This is the rear wall of a Peltier-cooled drawer stack that hangs from two bars. Sizes in mm, from the housing's middle and underside; depths from the wall's front plane.

- Bars: ends at the front plane, M4 threads 67.35 either side at height 217.85. Each carries 29 N (97 N x 190/315, halved).
- Liner's plastic collar, in front: 104 wide, heights 86 to 201, M3 threads 47.5 either side at 115 and 175. The cooler passes its hatch, 85 wide, 93.5 to 196.5; a lead notch reaches down to 90.5.
- Hot sink, behind: on M4 studs clinched into this wall, 70 either side at 94 and 203.
- Tubes, 14.3 across: central at 16.3, falling 7 degrees; 57 right at 34.
- Base: M3 nuts 60 either side at 11.
- Jacket: inside 95.5 either side, 225.5 high, ending 15 back. M3 screws 10 back, at 8.5 left, 14 right, and 113.5 and 218.5 on both sides.
- 300 a year.

Everything at the back of the stack meets in this wall, so it is mainly a pattern of accurately placed holes. Laser cutting puts them all into one 1.5 mm sheet of 5052 aluminium in a single pass. The sheet is then folded and anodised.

The load is small. A bar's M4 screw bears on 4 x 1.52 mm of sheet, and 29 N over that is 4.8 MPa.

The opening is 86 x 107 mm. It stays 0.5 mm outside the hatch at the sides and top, and reaches 3.5 mm lower, so the lead notch stays open. The collar still has 9 mm of sheet to bear on at each side, where its screws sit.

Two side lips, 14.8 mm deep, take the jacket's screws and stiffen the wall. They stand 0.25 mm inside the jacket, which leaves room for its coat and folds. Clinched nuts supply their threads, because the sheet alone holds three turns of M3.

CAD program (FreeCAD, mm):

```python
"""Bulkhead."""

import math
import FreeCAD as App
import Part
from FreeCAD import Vector

SIDES = (-1, 1)
T = 1.52  # all aluminium sheet, and its inside bend radius
BEND = 2 * T
CLEAR = {2.5: 2.9, 3: 3.4, 4: 4.5}
CLINCH = {3: (4.2, 6.3, 1.5), 4: (5.4, 7.9, 2)}  # hole, body diameter, body height
WIDTH, HEIGHT, DEPTH = 194, 227, 330
INSIDE_X = WIDTH / 2 - T
CORE_X = INSIDE_X - 0.25  # frame, base and bulkhead leave room for the jacket's folds and coat
SEAM_Z = 67
LAP_SCREW_Z = 14
JACKET_SCREW_Y, JACKET_SCREW_Z = 325, (8.5, HEIGHT / 2, HEIGHT - 8.5)
BASE_SCREW_X = 60
BASE_SCREW_Z = 11
BULKHEAD_Y, BULKHEAD_H = 315, 223.5
REAR_Y = BULKHEAD_Y + T
BACK_FOAM = 10
BACK_T = 3
LINER_L = BULKHEAD_Y - BACK_FOAM - BACK_T
PORTS = [(0, 18, 7), (57, 34, 0)]  # drain and purge: x, z at the liner's rear end, degrees of fall
PORT_HOLE = 15.5
CLAMP_X = 50
CLAMP_W = 22
CLAMP_Z = 211.5
BAR = 12.7
BAR_X, BAR_Z = CLAMP_X + (CLAMP_W + BAR) / 2, CLAMP_Z + BAR / 2
COOLER_Z = 145
POST_X = 70
POST_Z = (94, 203)
HATCH_W = 85
COLLAR_Z = (86, 201)
COLLAR_SCREW_X = 47.5
COLLAR_SCREW_Z = 30
COLLAR_SCREWS = [(s * COLLAR_SCREW_X, k * COLLAR_SCREW_Z) for s in SIDES for k in SIDES]
POSTS = [(s * POST_X, z) for s in SIDES for z in POST_Z]
JACKET_SCREWS = [(s, LAP_SCREW_Z if s > 0 and z < SEAM_Z else z) for s in SIDES for z in JACKET_SCREW_Z]
BACK = Vector(0, 1, 0)


def fallen(z, run, degrees):
    return z - run * math.tan(math.radians(degrees))


def channel(half_width, y, depth, radius):
    """An upright block from y backwards, with its two upright front edges rounded."""
    block = Part.makeBox(2 * half_width, depth, BULKHEAD_H, Vector(-half_width, y, 0))
    edges = [e for e in block.Edges
             if abs(e.CenterOfMass.y - y) < 0.01 and abs(e.CenterOfMass.z - BULKHEAD_H / 2) < 0.01]
    return block.makeFillet(radius, edges)


def rounded(x0, z0, x1, z1, radius):
    """A rectangle with round corners, by its edges, as thick as the sheet."""
    block = Part.makeBox(x1 - x0, T, z1 - z0, Vector(x0, 0, z0))
    return block.makeFillet(radius, [e for e in block.Edges if abs(e.CenterOfMass.y - T / 2) < 0.01])


lip = DEPTH - 0.2 - BULKHEAD_Y
bulkhead = channel(CORE_X, 0, lip, BEND).cut(channel(CORE_X - T, T, lip, T))

cutters = [Part.makeCylinder(CLINCH[3][0] / 2, T, Vector(s * CORE_X, JACKET_SCREW_Y - BULKHEAD_Y, z), Vector(-s, 0, 0))
           for s, z in JACKET_SCREWS]
cutters.append(rounded(-HATCH_W / 2 - 0.5, COLLAR_Z[0] + 4, HATCH_W / 2 + 0.5, COLLAR_Z[1] - 4, 1))
for places, d in ((POSTS, 4), ([(x, fallen(z, REAR_Y - T / 2 - LINER_L, fall)) for x, z, fall in PORTS], PORT_HOLE),
                  ([(s * BAR_X, BAR_Z) for s in SIDES], CLEAR[4]), ([(s * BASE_SCREW_X, BASE_SCREW_Z) for s in SIDES], CLEAR[3]),
                  ([(x, COOLER_Z + z) for x, z in COLLAR_SCREWS], CLEAR[3])):
    for x, z in places:
        cutters.append(Part.makeCylinder(d / 2, T, Vector(x, 0, z), BACK))

result = bulkhead.cut(cutters)
Part.show(result)
```
